This closes the left side of a robot's camera head and carries one end of the shaft that tilts the cameras. Measure from the tilt axis and from the cover's own joint face.

The housing behind is round above, radius 86, and narrows to a half width of 74 at 187 below the axis, with lower corners of radius 28. Those are its sizes at the middle; draft brings its sides in by 0.95 at the joint. Six M4 threads sit at (0, 76), (±76, -12), (±73, -105) and (0, -180). Two 4 mm dowels, 58 below the axis and 154 apart with ±0.05 of scatter, stand 4.2 proud. Soft foam on 1.3 mm spacers seals the joint. The bearing is 25 x 47 x 12, its outer end 14.2 out, and must stop the shaft outward; a 25 x 40 x 7 shaft seal goes outside it. Cables and the tilt drive stand up to 4.7 past the joint, and a turning hub starts at 26. A type plate needs four M3 at (±19, -111) and (±19, -140). The bearing takes 310 N in the rain; we make 100 a year.

A shallow dish with a tall bearing boss is mostly air, so milling it from solid wastes metal. At 100 a year I sand cast it in A356 and mill the joint face, seats and dowel holes in one set-up, so that they agree.

The wall is 5 mm and the hollow 6 deep, which clears the cables and the drive. The outline sits 1 mm inside the housing's at its middle, so at the joint, after the housing's draft, the sides as drawn are flush within 0.3 mm. The boss is 60 mm across and 25 high, 1 mm short of the turning hub.

The bearing is pressed to the floor of a 14.2 mm deep seat, bored 0.02 under 47, and that floor stops the shaft. The seal's 40 mm bore follows to 23.2.

The front dowel has a round hole. The rear one has a slot 5 x 4.03 along the line of both, giving ±0.5 for the scatter while its flanks still carry weight: 155 N a dowel, 12 MPa in shear.

Screw heads sit in counterbores, 5.2 above the joint.

The model, in CadQuery:

```python
"""Left cover."""

import math
import cadquery as cq

LEAD_IN = 0.8  # chamfer at the mouths of milled seats
SLIP = 0.03
HEAD_R, HEAD_DROP, HEAD_FOOT, HEAD_CORNER, HEAD_HALF = 86, 187, 74, 28, 45.5
COVER = 11
COVER_EDGE = 5
HEAD_GAP = 1.3
COVER_Y = HEAD_HALF + HEAD_GAP
COVER_SPOTS = ((0, 76), (-76, -12), (76, -12), (-73, -105), (73, -105), (0, -180))
BOARD_SPOTS = [(x, z) for x in (-19, 19) for z in (-111, -140)]
HEAD_WALL = 5
HEAD_FLOOR = 8.5
BOSS_R = 7
DRAFT = 1.2
CAST_FILLET = 2.5
FLOOR_BOSS = (20, 12)
DOWEL_SPOTS, DOWEL_SLOT = ((-77, -58), (77, -58)), (5, 4 + SLIP)  # length and width of the slot for the second dowel
TILT_SEAL = (25, 40, 7)
TILT_BEARING = (25, 47, 12)
TILT_BEARING_Y = 49
TILT_SHIM = (37, 47, 2)
COVER_WALL, COVER_SEAT, SLEEVE_D, SLEEVE = COVER_EDGE, 5.2, 60, 25
PITCH = {2: 0.4, 3: 0.5, 4: 0.7, 5: 0.8, 6: 1, 8: 1.25}
CLEAR = {2: 2.4, 3: 3.4, 4: 4.5, 5: 5.5, 6: 6.6, 8: 9}


def level(z):
    return cq.Workplane("XY", origin=(0, 0, z))


def shield_shape(inset):
    """The housing seen along the tilt axis: round above, narrowing toward the foot."""
    radius, foot, drop = HEAD_R - inset, HEAD_FOOT - inset, HEAD_DROP - inset
    # the flanks are arcs that leave the round top straight down
    narrowing = radius - foot
    flank = (narrowing**2 + drop**2) / (2 * narrowing)
    half_angle = math.asin(drop / flank) / 2
    x = radius - flank + flank * math.cos(half_angle)
    y = -flank * math.sin(half_angle)
    return (
        cq.Sketch()
        .arc((radius, 0), (0, radius), (-radius, 0))
        .arc((-radius, 0), (-x, y), (-foot, -drop))
        .segment((-foot, -drop), (foot, -drop))
        .arc((foot, -drop), (x, y), (radius, 0))
        .assemble()
        .vertices("<Y")
        .fillet(HEAD_CORNER - inset)
        .reset()
    )


def head_room():
    """The hollow at its mouth: inside the wall, round the screw and dowel bosses."""
    bottom = HEAD_FLOOR - HEAD_DROP
    top_spot, *side_spots = COVER_SPOTS[:-1] + DOWEL_SPOTS
    outline = (
        shield_shape(HEAD_WALL + 1)
        .push([(0, (bottom + HEAD_R) / 2)])
        .rect(2 * HEAD_R, HEAD_R - bottom, mode="i")
        .push([(x + math.copysign(BOSS_R, x), y) for x, y in side_spots])
        .slot(2 * BOSS_R, 2 * BOSS_R, mode="s")
        .push([(top_spot[0], top_spot[1] + BOSS_R)])
        .slot(2 * BOSS_R, 2 * BOSS_R, angle=90, mode="s")
        .push([(0, FLOOR_BOSS[1] - FLOOR_BOSS[0] / 2 - HEAD_DROP)])
        .circle(FLOOR_BOSS[0] / 2, mode="s")
        .reset()
        .clean()
        .wires()
        .val()
    )
    return cq.Sketch().face(outline.offset2D(-4)[0].offset2D(4)[0])


BEARING_TOP = TILT_BEARING_Y + TILT_BEARING[2] - COVER_Y
BEARING_SEAT = TILT_BEARING[1] - 0.02
SEAL_TOP, TYPE_PLATE_THREAD, COVER_DOWEL_DEPTH = BEARING_TOP + TILT_SHIM[2] + TILT_SEAL[2], 6, 6


def cover_body():
    """The casting, from its joint face outward; the flask parts at the floor of the hollow."""
    floor = COVER - COVER_WALL
    shield = shield_shape(1)
    top = (
        level(floor - 0.5)
        .placeSketch(shield)
        .extrude(COVER_WALL + 0.5)
        .faces(">Z")
        .edges()
        .fillet(COVER_EDGE)
        .cut(cq.Workplane("XY").box(400, 400, 2 * floor))
    )
    wall = level(floor).placeSketch(shield).extrude(-floor, taper=DRAFT)
    # a cast pocket with draft and a fillet round the floor
    hollow = (
        level(0)
        .placeSketch(head_room())
        .extrude(floor, taper=3 * DRAFT)
        .faces(">Z")
        .edges()
        .fillet(CAST_FILLET)
    )
    sleeve = level(COVER - 1).circle(SLEEVE_D / 2).extrude(SLEEVE - COVER + 1, taper=3 * DRAFT)
    inner_sleeve = level(floor).circle((SLEEVE_D - 3) / 2).extrude(-floor, taper=2 * DRAFT)
    bosses = level(floor).pushPoints(BOARD_SPOTS).circle(11 / 2).extrude(-floor, taper=3 * DRAFT)
    return top.union(wall).cut(hollow).union(sleeve).union(inner_sleeve).union(bosses)


front, rear = DOWEL_SPOTS

# bearing seat, seal seat and shaft opening
seat_r, seal_r, shaft_r = BEARING_SEAT / 2, TILT_SEAL[1] / 2, (TILT_SEAL[0] + 5) / 2
bore = (
    cq.Workplane("XZ")
    .polyline(
        [
            (0, 0),
            (seat_r + LEAD_IN, 0),
            (seat_r, LEAD_IN),
            (seat_r, BEARING_TOP),
            (seal_r + LEAD_IN, BEARING_TOP),
            (seal_r, BEARING_TOP + LEAD_IN),
            (seal_r, SEAL_TOP),
            (shaft_r, SEAL_TOP),
            (shaft_r, SLEEVE),
            (0, SLEEVE),
        ]
    )
    .close()
    .revolve(360, (0, 0, 0), (0, 1, 0))
)

result = (
    cover_body()
    .cut(bore)
    .cut(level(0).pushPoints([front]).circle(4 / 2).extrude(COVER_DOWEL_DEPTH))
    .cut(level(0).pushPoints([rear]).slot2D(*DOWEL_SLOT).extrude(COVER_DOWEL_DEPTH))
    .copyWorkplane(level(COVER))
    .pushPoints(COVER_SPOTS)
    .cboreHole(CLEAR[4], 7.5, COVER - COVER_SEAT)
    .copyWorkplane(level(COVER))
    .pushPoints(BOARD_SPOTS)
    # blind threads, drilled three pitches deeper
    .cboreHole(3 - PITCH[3], 3, TYPE_PLATE_THREAD, TYPE_PLATE_THREAD + 3 * PITCH[3])
)
```
